The rear end of a 20 mm air cylinder needs a closure that also stops the piston softly. All depths run inward from the cylinder's rear face, which bolts flat to a fixture, so nothing may stand out behind it.

The mouth is 22 mm across and ends in a step at 6.1 mm, where the 20 mm bore begins with a lead-in for the seal, 20.9 mm across at the step and 0.8 mm long. A circlip sits in the mouth with its inner side at 4.1 mm. A 17 x 1.5 O-ring must seal in the bore. Air enters through a 2 mm hole centred at 13 mm and has to reach the piston at once.

The piston comes to rest at 14.6 mm against a polyurethane washer, 11.7 mm bore, 16 mm outside and 2 mm thick, which your part carries. It must not drift off. At 10 bar the air pushes outward with 314 N, and the piston lands with up to 201 N. Yearly need: 1,200.

A 2 mm flange fills the space between step and circlip, so the cap has only the circlip's 0.1 mm of play. All its features are round, so it is turned from 6061-T6 bar, parted off, faced and hard anodised.

The spigot is 19.92 mm across, a sliding fit in the bore, and carries the O-ring in a groove of 17.6 mm root diameter. It ends 11.6 mm inside the cylinder, just short of the air hole. From there a 17 mm boss supports the washer and leaves a ring-shaped passage, so air reaches the piston's rim even when it rests on the stop.

The washer stretches over a 12.8 mm barb onto an 11.8 mm stub, which holds it without glue. It stands 0.4 mm proud of the barb, so the piston meets rubber first. The spigot's edge is chamfered by 0.5 mm to enter the bore.

CAD program (CadQuery, mm):

```python
"""Rear cap. Z runs inward from its outer face, which lies 4.1 mm inside the cylinder's rear face."""

import cadquery as cq

BORE = 20
COATED_FIT = 0.08  # play in diameter between anodised faces, taken off the spigot
EDGE = 0.3  # broken edges
LEAD_IN = 0.5
FLANGE_D, FLANGE_T = 21.8, 2
SPIGOT_IN_BORE = BORE - COATED_FIT
ORING_ROOT_D, ORING_GROOVE_W = 17.6, 2
ORING_FROM_FLANGE = 2
CAP_SPIGOT_L = 5.5
CAP_BOSS_D, CAP_L = 17, 8.5
CAP_STUB_D, CAP_STUB_L = 11.8, 1.6
CAP_BARB_D, CAP_BARB_L = 12.8, 0.6  # keeps the bumper on its stub

shoulder = FLANGE_T + CAP_SPIGOT_L
cap = (
    cq.Workplane("XY")
    .circle(FLANGE_D / 2)
    .extrude(FLANGE_T)
    .faces(">Z")
    .workplane()
    .circle(SPIGOT_IN_BORE / 2)
    .extrude(CAP_SPIGOT_L)
    .faces(">Z")
    .edges()
    .chamfer(LEAD_IN)
    .faces(">Z")
    .workplane()
    .circle(CAP_BOSS_D / 2)
    .extrude(CAP_L - shoulder)
    .faces(">Z")
    .workplane()
    .circle(CAP_STUB_D / 2)
    .extrude(CAP_STUB_L - CAP_BARB_L)
    .faces(">Z")
    .workplane()
    .circle(CAP_BARB_D / 2)
    .extrude(CAP_BARB_L)
    .faces(">Z")
    .edges()
    .chamfer(EDGE)
)

oring_groove = (
    cq.Workplane("XY", origin=(0, 0, FLANGE_T + ORING_FROM_FLANGE))
    .circle(FLANGE_D / 2)
    .circle(ORING_ROOT_D / 2)
    .extrude(ORING_GROOVE_W)
)

result = cap.cut(oring_groove)
```
